Inside a robot's wrist, a short shaft takes the drive from a mitre gear to a spur gear. Each robot has two, so we need 1,600 a year.

Start from the point where the mitre pair's axes cross. The mitre gear has a 12 mm bore and fills 10 to 24.5 mm; a 0.5 mm shim lies behind it. Two 6001 bearings (12 x 28 x 8) stand at 25 to 33 and 60 to 68, in a carrier bored 24 mm between them. The spur gear, also with a 12 mm bore, fills 68 to 80. Both gears take 4 x 4 x 10 keys.

The mitre gear is pressed on at the bench. The spur gear goes on last, inside the wrist, and must not be driven on through the bearings. A cover lies at 84.8 mm.

Peak torque is 7 N m, reversing, at up to about 2,600 rpm, in grease.

Both gears and both bearings have 12 mm bores, so the shaft is 12.01 mm at each end, a light press fit. Between the bearings it thickens to 16 mm. That collar sets their spacing and touches only the inner rings.

The keyways are the weak places. With 2.5 mm cut away I count on 9.5 mm of diameter: 16 x 7,000 / (π x 9.5³) = 42 MPa in torsion, or about 43 MPa at the outer end, which is drilled for a screw. The mitre gear bends the shaft as well. Its 20 teeth of module 1.5, 6 mm wide, push at a mean radius of 12.9 mm with 7,000 / 12.9 = 543 N, 10.6 mm beyond the keyway's inner end. That is 5.8 N m, or 32 x 5,800 / (π x 9.5³) = 69 MPa, which reverses at every turn. With the torsion it makes √(69² + 3 x 42²) = 100 MPa. The key's flank in the hub sees 1,170 N on 1.5 x 6 mm, or 130 MPa, before the press fit helps. This asks for quenched and tempered 42CrMo4, which bears some 400 MPa in rotating bending: enough even if the keyway's end doubles the 100 MPa.

An M4 thread in the outer end lets a stud, nut and washer draw the spur gear on, so no blow passes the bearings. A screw alone can't do it: the gear travels 11.5 mm, and the thread is 9 mm deep. Once the gear is home, a screw and a 1.5 mm washer take the stud's place. The screw has a button head, 2.2 mm high, which ends at 83.7 mm; a cap head would reach 85.5 mm and hit the cover. The shaft ends at 79.5 mm, half a millimetre inside the gear, so the washer clamps the gear. Both keyways lie in line and are milled in one holding. The journals are ground last.

CAD program (build123d, mm):

```python
"""Cross shaft."""

import math
from typing import NamedTuple
from build123d import *

ALONG_X = Plane(origin=(0, 0, 0), x_dir=(0, 1, 0), z_dir=(1, 0, 0))
ALONG_Z = Plane.XY
STOCK = 3  # machining stock on castings
EDGE = 0.5  # lead-in on turned ends, and the break on cut edges that a hand meets
PRESS = 0.01
BACKLASH = 0.02
CORD_LEAD = 2.7
CORD_SQUEEZED = 1.5
PITCH = {3: 0.5, 4: 0.7, 5: 0.8, 6: 1, 8: 1.25, 10: 1.5, 12: 1.75}


class Round(NamedTuple):
    """A round face, recess or seat. cored: its diameter as cast; hole: the opening in its floor."""
    name: str
    frame: Plane
    z: float
    way: int
    d: float
    depth: float = 0
    at: tuple = (0, 0)
    cored: float = 0
    hole: float = 0
    lead: float = 0
    fit: bool = False
    over: float = STOCK


class Flat(NamedTuple):
    """A faced pad within the corners (u0, v0, u1, v1), which keep the cutter's radius."""
    name: str
    frame: Plane
    z: float
    way: int
    corners: tuple
    radius: float = 10
    over: float = STOCK


class Holes(NamedTuple):
    """Drilled holes; tapped to `thread` deep, reamed, or with a spot face (diameter, depth). lead: the countersink at the mouth."""
    name: str
    frame: Plane
    z: float
    way: int
    points: list
    d: float
    depth: float
    tap: float = 0
    thread: float = 0
    pitch: float = 0
    ream: bool = False
    spot: tuple = ()
    lead: float = 0


class Rim(NamedTuple):
    """A broken edge: round a diameter or an outline, or at a mouth (side -1). depth: of the cutter's point."""
    name: str
    frame: Plane
    z: float
    way: int
    shape: object
    points: list = [(0, 0)]
    side: int = 1
    depth: float = 1.5
    arc: tuple = (0, 360)


class Groove(NamedTuple):
    """A face groove for an O-ring of the bore d."""
    name: str
    frame: Plane
    z: float
    way: int
    d: float
    at: tuple


def tapped(name, frame, z, way, points, size, engaged, through=False):
    pitch = PITCH[size]
    thread = engaged + (2.5 if through else 1.5) * pitch
    return Holes(name, frame, z, way, points, round(size - pitch + 0.01, 1), thread + 1.5 * pitch + 0.3, size, thread, pitch)


class Turning(NamedTuple):
    """A turned blank: steps (diameter, from, to) along z, outside and inside, and grooves in the bore. leads: {(side, level): (across, along)} for longer chamfers."""
    outside: list
    inside: list = []
    grooves: list = []
    leads: dict = {}


class Teeth(NamedTuple):
    module: float
    count: int
    start: float = 0
    end: float = 0
    thin: float = BACKLASH  # off each tooth; a spline's socket is wider by as much

    @property
    def pitch_radius(self):
        return self.module * self.count / 2

    @property
    def tip(self):
        return self.module * (self.count + 2)

    @property
    def step(self):
        return (self.tip, self.start, self.end)

    @property
    def neck(self):
        return self.module * (self.count - 2.5) - 0.3


class Key(NamedTuple):
    """DIN 6885 A; seat and way: its depths in shaft and hub."""
    width: float
    height: float
    length: float
    seat: float
    way: float


SHORT_KEY = Key(4, 4, 10, 2.5, 1.8)
SMALL_MITRE_BACK = 25
GEAR_FLOOR = 68
HEAD_TEETH = Teeth(1.5, 32, 70, 80)
AT_6001 = (SMALL_MITRE_BACK, GEAR_FLOOR - 8)
CROSS_SHAFT = Turning([(12 + PRESS, 12, AT_6001[0] + 8), (16, AT_6001[0] + 8, AT_6001[1]), (12 + PRESS, AT_6001[1], HEAD_TEETH.end - 0.5)])
CROSS_KEYS_AT = (18.5, 73.5)


def corners(points):
    """Each corner of a closed outline as (in, middle, out); a third number rounds it."""
    out = []
    for k, (u, v, *radius) in enumerate(points):
        here = Vector(u, v)
        if not radius:
            out.append((here, None, here))
            continue
        back, on = ((Vector(*points[i % len(points)][:2]) - here).normalized() for i in (k - 1, k + 1))
        half = math.radians(back.get_angle(on)) / 2
        leg, rise = radius[0] / math.tan(half), radius[0] / math.sin(half) - radius[0]
        out.append((here + back * leg, here + (back + on).normalized() * rise, here + on * leg))
    return out


def outline(points, plane=Plane.XY, z=0.0):
    bends, edges = corners(points), []
    for (start, middle, end), following in zip(bends, [*bends[1:], bends[0]]):
        if middle is not None:
            edges.append(Edge.make_three_point_arc(start, middle, end))
        if (following[0] - end).length > 1e-6:
            edges.append(Edge.make_line(end, following[0]))
    return Face(Wire(edges)).moved(plane.offset(z).location)


def offset_outline(points, by):
    """A convex, anticlockwise outline, grown on all sides."""
    out = []
    for k, (u, v, *radius) in enumerate(points):
        back, on = ((Vector(*points[i % len(points)][:2]) - Vector(u, v)).normalized() for i in (k - 1, k + 1))
        moved = Vector(u, v) - (back + on).normalized() * by / math.sin(math.radians(back.get_angle(on)) / 2)
        out.append((moved.X, moved.Y, *[r + by for r in radius]))
    return out


def rectangle(u0, v0, u1, v1, radius=0):
    return [(u, v, *[radius] * bool(radius)) for u, v in ((u0, v0), (u1, v0), (u1, v1), (u0, v1))]


def prism(points, frame, start, end, mode=Mode.ADD, draft=0):
    """Extrudes an outline between two levels of a frame. With draft it narrows on the way, and its corners run anticlockwise."""
    return extrude(outline(points, frame, start), end - start, dir=frame.z_dir, taper=draft, mode=mode)


def spun(points, frame=ALONG_Z, at=(0, 0), mode=Mode.ADD):
    """Revolves a half section (radius, level) about a frame's axis."""
    origin = frame.from_local_coords(at)
    section = outline(points, Plane(origin=origin, x_dir=frame.x_dir, z_dir=-frame.y_dir))
    return revolve(section, Axis(origin, frame.z_dir), mode=mode)


def disc(d, start, end, frame=ALONG_Z, at=(0, 0), mode=Mode.ADD):
    return spun([(0, start), (d / 2, start), (d / 2, end), (0, end)], frame, at, mode)


def stepped(steps, side, leads={}):
    """The profile (radius, level) of turned steps, outside (1) or inside (-1), with every free edge chamfered."""
    points = []
    for k, (d, start, end) in enumerate(steps):
        for level, inward, other in ((start, 1, k - 1), (end, -1, k + 1)):
            drop = (d - steps[other][0]) * side / 2 if 0 <= other < len(steps) else EDGE
            c = EDGE if drop > EDGE + 0.05 else max(drop, 0)
            across, along = leads.get((side, level), (c, c))
            points += [(d / 2 - side * across, level), (d / 2, level + inward * along)][::inward] if c else [(d / 2, level)]
    return [p for k, p in enumerate(points) if not k or math.dist(p, points[k - 1]) > 1e-6]


def turn_blank(blank):
    start, end = blank.outside[0][1], blank.outside[-1][2]
    inside = stepped(blank.inside, -1, blank.leads) if blank.inside else [(0, start), (0, end)]
    if inside[-1][1] < end:
        inside = [*inside[:-2], (inside[-2][0], inside[-1][1]), (0, inside[-1][1]), (0, end)]
    if inside[0][1] > start:
        inside = [(0, start), (0, inside[0][1]), (inside[1][0], inside[0][1]), *inside[2:]]
    spun([*stepped(blank.outside, 1, blank.leads), *reversed(inside)])
    for groove in blank.grooves:
        disc(*groove, mode=Mode.SUBTRACT)


def rim_cutter(f):
    tip, half = f.side * (f.depth - EDGE), f.depth + 0.5
    if isinstance(f.shape, list):
        kept = loft([outline(offset_outline(f.shape, -EDGE - level), f.frame, f.z + f.way * level) for level in (-half - 0.5, 1)], ruled=True, mode=Mode.PRIVATE)
        return [prism(offset_outline(f.shape, tip), f.frame, f.z - f.way * half, f.z + f.way * 0.5, Mode.PRIVATE) - kept]
    vee = [(f.shape / 2 + tip + out, f.z + f.way * level) for out, level in ((-half, 0.5), (0, -f.depth), (half, 0.5))]
    groove = revolve(outline(vee, Plane.XZ), Axis.Z, f.arc[1] - f.arc[0], mode=Mode.PRIVATE)
    return [groove.moved(f.frame.location * Pos(*at) * Rot(0, 0, f.arc[0])) for at in f.points]


def cutter(feature):
    """What a feature removes."""
    f = feature
    if isinstance(f, Rim):
        return rim_cutter(f)
    if isinstance(f, Flat):
        return [prism(rectangle(*f.corners, f.radius), f.frame, f.z, f.z + f.way * (f.over + 1), Mode.PRIVATE)]
    if isinstance(f, Groove):
        section, points = rectangle(f.d / 2, -CORD_SQUEEZED, f.d / 2 + CORD_LEAD, 0.5), [f.at]
    elif isinstance(f, Round):
        r = f.d / 2
        mouth = [(r, -f.lead), (r + f.lead, 0), (r + f.lead, 0.5), (r, 0.5)] if f.lead else []
        section, points = [(0, -f.depth), (r, -f.depth), *mouth, (r, f.over + 1), (0, f.over + 1)], [f.at]
    else:
        section, points = [(0, -f.depth), (f.d / 2, -f.depth)], f.points
        if f.tap:
            section += [(f.d / 2, -f.thread), (f.tap / 2, -f.thread)]
        if f.spot:
            section += [(section[-1][0], -f.spot[1]), (f.spot[0] / 2, -f.spot[1])]
        if f.lead:
            section += [(section[-1][0], -f.lead), (section[-1][0] + f.lead + 0.5, 0.5)]
        section += [(section[-1][0], STOCK if f.spot else 0.5), (0, STOCK if f.spot else 0.5)]
    tool = spun([(r, f.z + f.way * level) for r, level in section], f.frame, mode=Mode.PRIVATE)
    return [tool.moved(Location(f.frame.x_dir * u + f.frame.y_dir * v)) for u, v in points]


def machine(features):
    for feature in features:
        add(cutter(feature), mode=Mode.SUBTRACT)


def key_on(key, shaft, z, mode=Mode.ADD):
    """A key, or its seat, on the +x side of a shaft."""
    slot = rectangle(-key.width / 2, z - key.length / 2, key.width / 2, z + key.length / 2, key.width / 2)
    prism(slot, ALONG_X, shaft / 2 - key.seat, shaft / 2 - key.seat + key.height, mode)


CROSS_FEATURES = [tapped("end screw", ALONG_Z, CROSS_SHAFT.outside[-1][2], 1, [(0, 0)], 4, 8)]

with BuildPart() as shaft:
    turn_blank(CROSS_SHAFT)
    machine(CROSS_FEATURES)
    for z in CROSS_KEYS_AT:
        key_on(SHORT_KEY, 12, z, Mode.SUBTRACT)

result = shaft.part
```
